A wiring box on the side of a pole-mounted breaker has a removable steel hood. The hood still needs its top, which takes the rain and sun.
- The hood is a U of 1.5 mm steel sheet, 124 mm wide outside. Its front stands 82 mm from the breaker's wall.
- Its upper edges slope down to the front at 8 degrees. Roof and hood become one tight cap.
- The cap's rear edge presses all round into foam on the breaker's wall. When the hood is screwed on, that edge lies 2.8 mm from the wall.
- Water must not run down the hood's front, since a cable enters from below.
- The whole cap is painted after joining.
- There is no load but handling, with -30 to +40 °C and polluted air.
- 1,000 a year are needed.

Water has to leave at the front without touching the hood, so the roof is a flat sheet with one bend. It overhangs the front, where its edge is folded down by 8 mm. Drops fall from that edge, which stays 6 mm or more in front of the hood. Without the fold, water would creep back along the underside to the seam.

The roof is 136 mm wide, 6 mm more than the hood on each side. That sheds water there too and gives the weld a corner to lie in.

From the hood's front it runs back 80 mm along the slope: (82 - 2.8) / cos 8°. Its rear edge then lies 2.8 mm from the wall, in line with the hood's, and presses into the same foam.

The material is 1.5 mm DC01, like the sheet it is seam welded to, so both heat alike in the weld. It is cut by laser and bent on the brake, then powder coated with the hood.

CAD program (FreeCAD, mm):

```python
"""Box roof. The underside lies on z = 0, the hood's outer wall at x = 0; a drip edge is folded down."""

import math
import FreeCAD as App
import Part
from FreeCAD import Vector

BOX_W = 124
BOX_OUT = 82
BOX_T = 1.5
ROOF_SLOPE = 8
ROOF_EAVE = 6
BOX_GAP = 2.8

m, slope = BOX_T / 2, (BOX_OUT - BOX_GAP) / math.cos(math.radians(ROOF_SLOPE))
half = BOX_W / 2 + ROOF_EAVE
radius = BOX_T  # inside radius at the bend
inner_x = ROOF_EAVE + 2 - m
outer_x = ROOF_EAVE + 2 + m
bend = Vector(inner_x - radius, -half, -radius)


def bend_points(r):
    """Start, middle and end of the bend's arc with that radius, from the roof to the drip edge."""
    d = r * math.sqrt(0.5)
    return bend + Vector(0, 0, r), bend + Vector(d, 0, d), bend + Vector(r, 0, 0)


outer = bend_points(radius + BOX_T)
inner = bend_points(radius)
top_end = Vector(-slope, -half, BOX_T)
under_end = Vector(-slope, -half, 0)
outer_tip = Vector(outer_x, -half, -8)
inner_tip = Vector(inner_x, -half, -8)

profile = Part.Wire([
    Part.LineSegment(top_end, outer[0]).toShape(),
    Part.Arc(*outer).toShape(),
    Part.LineSegment(outer[2], outer_tip).toShape(),
    Part.LineSegment(outer_tip, inner_tip).toShape(),
    Part.LineSegment(inner_tip, inner[2]).toShape(),
    Part.Arc(*inner[::-1]).toShape(),
    Part.LineSegment(inner[0], under_end).toShape(),
    Part.LineSegment(under_end, top_end).toShape(),
])
roof = Part.Face(profile).extrude(Vector(0, 2 * half, 0))

result = roof
Part.show(result)
```
